A robot's carriage runs along a steel beam at up to 1.25 m/s, and near each end of its stroke an inductive M12 switch on the carriage must be held on from 79 mm before the end until 1 mm past it; 300 of the targets that do this are needed a year. Measured from the beam's top rear edge, the switch looks down from 25.5 mm above, with its axis 12 mm behind the rear face, and its rated range is 4 mm. The rear face is flat from 15 mm below the top, its 10 mm wall can be tapped, and a cable gutter on the carriage passes 30 mm behind it. At one end of the beam the loop of the carriage's cable chain also sweeps past, 25 mm behind the rear face, with 3 mm of play to each side in its tray.

The switching distance fixes the length: 79 + 1 = 80 mm. The rest is a bracket that brings a steel surface under the switch.

One fold in 2 mm galvanised sheet does it, and the zinc saves painting. The upright leg lies on the beam's rear face, and the top leg ends up 23.5 mm above the beam. That leaves a 2 mm gap, half the switch's range.

The top leg reaches 20 mm back. The switch covers 6 to 18 mm, so it sees flat metal beyond the fold's radius, and 10 mm remain to the passing gutter. The cable chain sets the limit: 5 mm remain to it, and its side play can use up 3 of them, which leaves 2 mm beside a chain that has moved right over. With a reach of 22 mm nothing would be left, and the chain could rub on the leg's edge.

Two M5 screws sit 60 mm apart and 27.5 mm below the beam's top, on the flat part of the wall. Their holes are round: the controller can learn where the edge lies, so no adjustment is needed.

CAD program (FreeCAD, mm):

```python
"""Switch flag.

x = 0 is its middle and y = 0 the beam's rear face, with +y to the rear. z counts from the robot's foot: the beam's top lies at z = 462.5.
"""

import math
import FreeCAD as App
import Part
from FreeCAD import Vector

X = Vector(1, 0, 0)
Y = Vector(0, 1, 0)
CAM_L = 80
THREAD = {3: (0.5, 3.4, 5.5, 6.5), 4: (0.7, 4.5, 7, 8), 5: (0.8, 5.5, 8.5, 9.5), 6: (1, 6.6, 10, 11), 8: (1.25, 9, 13, 15), 10: (1.5, 11, 16, 18)}
SHEET = 2
FLAG_W, FLAG_Z, FLAG_REACH, FLAG_SCREWS = CAM_L, (425, 486), 20, [(-30, 435), (30, 435)]  # the reach covers the switch and clears the cable chain

# Section of the folded sheet, with inside radius SHEET
low, top = FLAG_Z
outer = 2 * SHEET
bend_y, bend_z = outer, top - outer


def at(y, z):
    return Vector(-FLAG_W / 2, y, z)


def bend(radius):
    d = radius * math.sqrt(0.5)
    return Part.Arc(at(bend_y - radius, bend_z), at(bend_y - d, bend_z + d), at(bend_y, bend_z + radius)).toShape()


section = Part.Wire([
    Part.makeLine(at(0, low), at(0, bend_z)),
    bend(outer),
    Part.makeLine(at(bend_y, top), at(FLAG_REACH, top)),
    Part.makeLine(at(FLAG_REACH, top), at(FLAG_REACH, top - SHEET)),
    Part.makeLine(at(FLAG_REACH, top - SHEET), at(bend_y, top - SHEET)),
    bend(SHEET),
    Part.makeLine(at(SHEET, bend_z), at(SHEET, low)),
    Part.makeLine(at(SHEET, low), at(0, low)),
])
flag = Part.Face(section).extrude(X * FLAG_W)

# The free corners are the only edges as long as the sheet is thick
corners = [e for e in flag.Edges if abs(e.Length - SHEET) < 1e-3]
flag = flag.makeFillet(2, corners)

for x, z in FLAG_SCREWS:
    flag = flag.cut(Part.makeCylinder(THREAD[5][1] / 2, SHEET + 2, Vector(x, -1, z), Y))

result = flag
Part.show(result)
```
